This pin locks a climbing platform to a column and must not come out while it carries load. Distances run outward from the column's centre. The column's wall is 2 mm thick with its outer face at 100 mm, and has a slot 18 mm wide and 20 mm high. The pin slides in a 16 mm bronze bore from 103 to 187 mm. With the platform seated, the slot's bottom is 4 mm below the bore's axis; before release the platform is lifted 6 mm. An air cylinder with 25 mm of stroke ends in an M10x1.25 stud, 10 mm long, whose shoulder is at 232 mm when the pin is in. The load is up to 1,090 N, downward. Eight a year, indoors.

Shape, not force, should keep a loaded pin in place. So the pin rests on an 8 mm neck, and in front of it is a 12 mm head, 11 mm long, behind the wall. Seated, the head hangs 2 mm below the slot's bottom and can't be drawn. Lifted by 6 mm, it is centred in the slot, with 4 mm above and below.

The pin is 148 mm long, turned from C45, hardened at the nose against wear on the wall's edge, ground and blackened. Its body is 15.9 mm, which leaves 0.1 mm in the bore. The neck ends 3 mm from the middle of the wall, so bending there is 1,090 x 3 / 50.3 = 65 MPa.

Drawn back by 25 mm, the tip stands 9 mm clear of the column. The rear end is tapped M10x1.25, 16 mm deep, for the 10 mm stud.

The model, in CadQuery:

```python
"""Inner latch pin.

The tip of the nose lies on z = 0, which is 84 mm from the column's centre when the pin is in; z runs outward.
"""

import cadquery as cq

LATCH_REACH = {"Outer": 475, "Inner": 430, "Short": 390}
PIN_TIP, PIN_BACK, PIN_D, PIN_PLAY, NOSE_D, NOSE_L, PIN_THREAD = 84, 198, 16, 0.1, 12, 18, 16
PIN_HEAD_L = 11
PIN_NECK_D = 8


def turned(*profile):
    """A round piece about z from its half section, (radius, z) by (radius, z)."""
    return cq.Workplane("XZ").polyline(profile).close().revolve(360, (0, 0, 0), (0, 1, 0))


def pin_length(kind):
    return LATCH_REACH[kind] - PIN_BACK - PIN_TIP


kind = "Inner"

nose, neck, body, length = NOSE_D / 2, PIN_NECK_D / 2, (PIN_D - PIN_PLAY) / 2, pin_length(kind)

result = turned(
    (0, 0), (nose - 2, 0), (nose, 2), (nose, PIN_HEAD_L), (neck, PIN_HEAD_L), (neck, NOSE_L), (nose, NOSE_L),
    (body, NOSE_L + 2), (body, length - 0.5), (body - 0.5, length),
    (5, length), (5, length - PIN_THREAD), (8.8 / 2, length - PIN_THREAD),
    (8.8 / 2, length - PIN_THREAD - 5), (0, length - PIN_THREAD - 5),
)
```
